The handle of an ornate screw press needs a cap that holds it down and finishes the top. The handle's upper face is flat and 30 mm across, with a 16 mm square hole in the middle, about 22.6 mm over its corners. An M10 x 1 steel tip stands 10 mm out of that face, its last 1 mm chamfered.

Turning torque goes through the square, so the cap only keeps the handle seated. It is tightened to 15 N m with an ordinary spanner, with thread lock on the tip, and hands brush against it. It may rise up to 60 mm. It will be used indoors and handled daily. Make 1,000 a year.

The seat has to bridge a hole 22.6 mm over its corners, so a hexagon 27 mm across flats suits both the seat and a common spanner. It is 11 mm high with its corners turned to 31 mm.

Above it a cove runs up into a 16 mm ball, 36 mm over all, which leaves nothing sharp under the hand. The neck is blended into the ball so that a round-nosed tool can reach it.

The hole is drilled 14 mm deep and tapped 12.5 mm. The 10 mm tip never bottoms, and 9 mm of thread is engaged. At 15 N m the clamp is about 15 / (0.2 x 0.010) = 7.5 kN. The handle has 0.1 mm of play on its square and can rock when it is turned back, which would in time work a dry thread loose; the thread lock guards against that.

With loads this low, free-cutting steel 11SMnPb30 does. It is drilled, tapped and turned from bar, the hexagon milled, then tumbled and blackened.

The model, in FreeCAD:

```python
"""Finial."""

from math import cos, pi, sin, sqrt
import FreeCAD as App
import Part
from FreeCAD import Vector

TIP_D = 10
FINIAL_AF = 27
FINIAL_HEX_H = 11
FINIAL_D = 31
FINIAL_H = 36
BALL_D = 16
COVE, STEM_R, STEM_BLEND = [(11, 12.5), (5.5, 15.5)], 3.2, 2.5
FINIAL_DRILL, FINIAL_DRILL_L, FINIAL_TAP_L = 9, 14, 12.5

BALL_Z = FINIAL_H - BALL_D / 2
STEM_Z = BALL_Z - sqrt((BALL_D / 2) ** 2 - STEM_R**2)


def finial_outline():
    """Half the section of the finial: hexagon, step, cove and ball."""
    foot = Vector(0, 0, 0)
    cove_start, cove_mid = [Vector(x, 0, z) for x, z in COVE]
    stem = Vector(STEM_R, 0, STEM_Z)
    top = Vector(0, 0, FINIAL_H)
    base = Part.makePolygon([
        foot,
        Vector(FINIAL_D / 2, 0, 0),
        Vector(FINIAL_D / 2, 0, FINIAL_HEX_H - 1),
        Vector(FINIAL_AF / 2 - 0.5, 0, FINIAL_HEX_H),
        Vector(COVE[0][0], 0, FINIAL_HEX_H),
        cove_start,
    ])
    cove = Part.Arc(cove_start, cove_mid, stem).toShape()
    ball = Part.Arc(stem, Vector(BALL_D / 2, 0, BALL_Z), top).toShape()
    axis = Part.LineSegment(top, foot).toShape()
    return Part.Face(Part.Wire(base.Edges + [cove, ball, axis]))


corner_r = FINIAL_AF / sqrt(3)
hexagon = Part.makePolygon(
    [Vector(corner_r * cos(i * pi / 3), corner_r * sin(i * pi / 3), 0) for i in range(6)]
    + [Vector(corner_r, 0, 0)]
)
hex_cutter = Part.makeCylinder(FINIAL_D, FINIAL_HEX_H).cut(
    Part.Face(hexagon).extrude(Vector(0, 0, FINIAL_HEX_H))
)

body = finial_outline().revolve(Vector(0, 0, 0), Vector(0, 0, 1), 360)
stem_edges = [
    e for e in body.Edges if all(abs(v.Z - STEM_Z) < 1e-4 for v in e.Vertexes)
]
result = (
    body.makeFillet(STEM_BLEND, stem_edges)
    .cut(hex_cutter)
    .cut(Part.makeCylinder(TIP_D / 2, FINIAL_TAP_L))
    .cut(Part.makeCylinder(FINIAL_DRILL / 2, FINIAL_DRILL_L))
    .removeSplitter()
)
Part.show(result)
```
